- Driving pinion of a 7:1 planetary stage whose fixed ring has 108 teeth.
- Datum: the end face of the input shaft, z = 0. The shaft is 20 mm across there and bored 9.5 mm for 16 mm, then 8.5 mm to a depth of 23.5 mm. Grease must not leak through that bore.
- Three planets: 44 teeth, module 0.6, 20°, shift +0.217, 19 mm off the axis, with faces from z = 2.35 to 18.35. Play wanted: 0.010 mm.
- A pocket 22 mm across and closed at z = 21 surrounds the front end. There is no bearing in it; the gear finds its centre between the planets.
- 11.4 N m rated, 36 N m in an emergency; 6,000 rpm peak.
- 5,000 a year.

A ratio of 7 with 108 ring teeth needs 18 here. At 11.4 N m the flanks see about 1,050 MPa, so the steel is carburised 16MnCr5, hobbed with stock and finished by flank grinding.

The 19 mm centre distance asks for +0.717 of shift in all, and the planets have +0.217, so the sun gets +0.5. That also thickens its tooth roots. The root circle comes to 9.9 mm, just above the 9.525 mm shank, and the hob runs out without touching it. The face is 19.5 mm, which overlaps the planets at both ends.

The shank has 0.025 mm of interference over 15 mm, about 210 MPa of pressure; at a friction of 0.12 that holds roughly 50 N m. It takes hold first and centres the gear. The hard knurl at its end then cuts into the narrower bore, as a second hold. The stop for the grease is the smooth shank, since the knurl bites only 0.04 mm deep and its grooves stay open.

The part in build123d (millimetres):

```python
"""Sun gear."""

import math
from functools import cache
from build123d import *

MODULE, PRESSURE_ANGLE = 0.6, 20
SUN_TEETH = 18
SUN_SHIFT = 0.5
THINNING, RING_THINNING = 0.005, 0.01
ROOT_R = 0.2
SUN_TIP_D = MODULE * (SUN_TEETH + 2 + 2 * SUN_SHIFT)
EDGE = 0.3
LEAD_IN = 0.5
SUN_SEAT_D, SUN_SEAT_L, SUN_SHANK_L, SUN_GRIP = 9.5, 16, 15, 0.025
KNURL_HOLE_D, KNURL_GRIP, KNURL_END = 8.5, 0.08, 22.5
SUN_SHANK_D, KNURL_D, SUN_FACE_W = SUN_SEAT_D + SUN_GRIP, KNURL_HOLE_D + KNURL_GRIP, 19.5
SUN_OUTSIDE = [
    (KNURL_D, -KNURL_END, "C", LEAD_IN), (KNURL_D, -SUN_SEAT_L + 0.2), (SUN_SHANK_D, -SUN_SHANK_L), (SUN_SHANK_D, 0, "R", EDGE),
    (SUN_TIP_D, 0, "C", EDGE), (SUN_TIP_D, SUN_FACE_W, "C", LEAD_IN)]


def half_section(corners):
    """The closed outline of a turned body, right of its axis."""
    with BuildSketch(Plane.XZ) as section:
        points = [(c[0] / 2, c[1]) for c in corners]
        clockwise = sum(a[0] * b[1] - b[0] * a[1] for a, b in zip(points, points[1:] + points[:1])) < 0
        Polygon(*(points[::-1] if clockwise else points), align=None)
        for d, z, kind, size in (c for c in corners if len(c) == 4):
            corner = section.vertices().sort_by_distance((d / 2, z, 0))[0]
            chamfer(corner, size) if kind == "C" else fillet(corner, size)
    return section.sketch


def solid_section(outside):
    return half_section([(0, outside[0][1]), *outside, (0, outside[-1][1])])


def polar(radius, angle):
    return radius * math.cos(math.radians(angle)), radius * math.sin(math.radians(angle))


def tooth_gap(teeth, shift, inner=False):
    """One involute tooth gap on +X, of a wheel or (inner) of the ring."""
    alpha, pitch_r = math.radians(PRESSURE_ANGLE), MODULE * teeth / 2
    base_r, way = pitch_r * math.cos(alpha), 1 if inner else -1
    root_r, open_r = pitch_r + MODULE * (shift + 1.25 * way), pitch_r + MODULE * (shift - 1.1 * way)
    width = MODULE * (math.pi / 2 + way * 2 * shift * math.tan(alpha)) + (RING_THINNING if inner else THINNING)

    def flank(r):
        roll = math.acos(base_r / max(r, base_r))
        return polar(r, math.degrees(width / (2 * pitch_r) + way * (math.tan(alpha) - alpha - math.tan(roll) + roll)))

    points = [flank(root_r + (open_r - root_r) * k / 10) for k in range(11)]
    root, mouth = points[0], points[-1]
    with BuildSketch() as gap:
        with BuildLine():
            Spline(*points)
            mirror(about=Plane.XZ)
            ThreePointArc(root, (root_r, 0), (root[0], -root[1]))
            ThreePointArc(mouth, (open_r, 0), (mouth[0], -mouth[1]))
        make_face()
        fillet([v for v in gap.vertices() if abs(v.X - root[0]) < 1e-4], ROOT_R)
    return gap.sketch


@cache
def tooth_gaps(teeth, shift, inner=False):
    """All gaps of a gear that has a tooth on +X."""
    gap = tooth_gap(teeth, shift, inner)
    with BuildSketch() as gaps:
        with PolarLocations(0, teeth, start_angle=180 / teeth):
            add(gap)
    return gaps.sketch


@cache
def make_sun_gear():
    with BuildPart() as sun:
        revolve(solid_section(SUN_OUTSIDE), Axis.Z)
        extrude(tooth_gaps(SUN_TEETH, SUN_SHIFT), SUN_FACE_W, dir=(0, 0, 1), both=True, mode=Mode.SUBTRACT)
    return sun.part


result = make_sun_gear()
```
